Every drawer of an office desk gets the same handle: three in a cabinet and one in a shallow drawer under the desk's side surface. That makes 3,200 a year.

1. M4 screws come from behind, 256 mm apart, and stand 5.8 to 7 mm out of the drawer's front.
2. The shallow drawer's front is 37 mm high, and the screws sit 18 mm above its lower edge.
3. On that drawer the desk top's edge is 41 mm ahead of the front. The handle must stay behind it, clear of knees.
4. Drawers open with up to 50 N, drawn with one hand anywhere along the handle, from below.
5. No sharp edges where fingers go. Dark finish to match the shallow drawer.

A hooked profile suits fingers that come from below, and the same section all along makes it an extrusion: aluminium 6063-T6, sawn to 320 mm, chamfered at the ends, drilled, tapped and powder coated.

It is 24 mm high, so it fits on the 37 mm front, and stands out 26 mm, 15 mm behind the desk top's edge. Between back and lip there are 16 mm for the fingertips.

The back is 7 mm thick, so the screws hold in its own M4 thread over 5.8 to 7 mm and no nuts are needed. The arm and lip are 3 mm. With 50 N at the lip's lower edge, spread over a hand's 80 mm, the bend sees 50 × 22.5 / 120 = about 9 MPa, which is very little for this alloy.

The lip's lower edges are rounded to 1 mm, where the fingers pull, and so is the back's lower front edge, which fingertips pass. All three are rounded in the extrusion. The saw leaves the ends' edges square, so they are chamfered by 0.5 mm all round, ahead of the powder coat. With the back's edge or the ends left square, the handle would miss need 5.

The model, in FreeCAD:

```python
"""Pull."""

import FreeCAD as App
import Part
from FreeCAD import Vector

PULL_L, PULL_H, PULL_OUT, PULL_R = 320, 24, 26, 6
PULL_BACK = 7
PULL_WALL = 3
PULL_PITCH = 256
SIDES = (-1, 1)
PULL_HOLES = [s * PULL_PITCH / 2 for s in SIDES]


def long_edges(shape, *corners):
    """The edges along X at the given (y, z) corners."""
    middles = [Vector(0, *corner) for corner in corners]
    return [e for e in shape.Edges if any(e.CenterOfMass.isEqual(m, 1e-3) for m in middles)]


y, z = PULL_OUT - PULL_WALL, PULL_H / 2 - PULL_WALL  # inside corner of the bend
profile = [
    (0, -PULL_H / 2),
    (0, PULL_H / 2),
    (PULL_OUT, PULL_H / 2),
    (PULL_OUT, -PULL_H / 2),
    (y, -PULL_H / 2),
    (y, z),
    (PULL_BACK, z),
    (PULL_BACK, -PULL_H / 2),
]
wire = Part.makePolygon([Vector(-PULL_L / 2, *p) for p in profile + profile[:1]])
piece = Part.Face(wire).extrude(Vector(PULL_L, 0, 0))

# PULL_R is the bend's radius at the middle of the wall
piece = piece.makeFillet(PULL_R + PULL_WALL / 2, long_edges(piece, (PULL_OUT, PULL_H / 2)))
piece = piece.makeFillet(PULL_R - PULL_WALL / 2, long_edges(piece, (y, z)))
bottom = [(d, -PULL_H / 2) for d in (PULL_BACK, y, PULL_OUT)]
piece = piece.makeFillet(1, long_edges(piece, *bottom))  # all but the edge against the drawer's front
ends = [f for f in piece.Faces if abs(f.CenterOfMass.x) > PULL_L / 2 - 0.01]
piece = piece.makeChamfer(0.5, [e for f in ends for e in f.Edges])  # the sawn ends

holes = [
    Part.makeCylinder(4 / 2, PULL_BACK, Vector(x, 0, 0), Vector(0, 1, 0))  # M4
    for x in PULL_HOLES
]

result = piece.cut(holes)
Part.show(result)
```
